The right eye of a toy dinosaur should look like a domed eyeball and glow evenly when a lamp behind it is on. It fills an almond-shaped opening in the head, 29.5 mm long and 22 high, and goes in from inside. Two posts of the head, 39 mm apart on a line that rises 10° toward the nose, offer flat seats for it, with holes for 2.3 mm screws driven from inside; their midpoint is the opening's centre.

Directly behind comes a round lamp cup, 15.4 mm across, whose mouth stands 8.2 mm further out than the seats. The cup's flat bar shares the same two screws. A 450 g toy may land on this eye when it falls off a table, and the eye mustn't crack or come out. 60,000 a year.

Landing on the eye rules out brittle clear plastics, so the lens is polycarbonate, translucent to hide the lamp, from a polished mould.

The front is part of a ball of 26 mm radius, trimmed to the almond outline, and peaks 19.5 mm out from the seats. The dome's wall is an even 1.3 mm, so the light passes evenly; the side wall behind it thins to about 1.0 mm at its upper back. The dome's inside peaks about 10 mm beyond the lamp cup's mouth, which gives the light room to spread.

Two ears, 1.4 mm thick and 5.6 wide, reach under the posts' seats, with 2.5 mm holes for the screws. They are wider than the opening, so the lens can't come out forward even if a screw loosens. The rim widens inward by 1.2°, which serves both the mould and the fit in the opening. The pupil is printed on afterwards.

The part in CadQuery (millimetres):

```python
"""Eye right. x runs toward the nose, y up and z out of the head; the posts' seats lie at z = 19, the opening's centre at x = 39, y = 186."""

import math
import cadquery as cq

FAR = 60  # beyond any wall
CLEAR_D = 2.5
EYE_TOP = (24.5, 186), (30, 192.5), (38, 196.5), (46, 197), (54, 193.5)
EYE_BOTTOM = (54, 193.5), (53, 185), (48, 178), (39, 175), (29.5, 178), (24.5, 186)
EYE_AT, EYE_TILT = (39, 186), 10
EYE_BALL, EYE_R = (36.5, 185, 12.5), 26
EYE_SEAT, EYE_EARS, LENS_WALL, EAR_T = 19, 19.5, 1.3, 1.4


def sin(a):
    return math.sin(math.radians(a))


def cos(a):
    return math.cos(math.radians(a))


def tan(a):
    return math.tan(math.radians(a))


def polar(r, a, about=(0, 0)):
    return about[0] + r * cos(a), about[1] + r * sin(a)


def eye_prism(grow, z0, z1, draft=1.2):
    """The eye's outline, grown; it is wider toward the inside of the head."""
    def rim(z, more):
        k = 1 + (grow + more) / 12
        return cq.Wire.assembleEdges([
            cq.Edge.makeSpline([
                cq.Vector(EYE_AT[0] + (x - EYE_AT[0]) * (1 + (k - 1) * 0.8), EYE_AT[1] + (y - EYE_AT[1]) * k, z)
                for x, y in line
            ])
            for line in (EYE_TOP, EYE_BOTTOM)
        ])
    rims = [rim(z, (EYE_BALL[2] + EYE_R - z) * tan(draft)) for z in (z0, z1)]
    return cq.Workplane(obj=cq.Solid.makeLoft(rims, True))


def eye_ears():
    return [polar(s * EYE_EARS, EYE_TILT, EYE_AT) for s in (1, -1)]


def lens_body(inset=0.0):
    ball = cq.Workplane(cq.Plane(EYE_BALL, xDir=(0, 0, -1), normal=(0, 1, 0))).sphere(EYE_R - inset)
    return eye_prism(-inset, EYE_SEAT - EAR_T - inset, FAR).intersect(ball)


ears = (
    cq.Workplane("XY", origin=(0, 0, EYE_SEAT - EAR_T))
    .pushPoints([EYE_AT])
    .slot2D(2 * EYE_EARS + 5.6, 5.6, EYE_TILT)
    .pushPoints(eye_ears())
    .circle(CLEAR_D / 2)
    .extrude(EAR_T)
)

lens = lens_body().union(ears).cut(lens_body(LENS_WALL))

result = lens
```
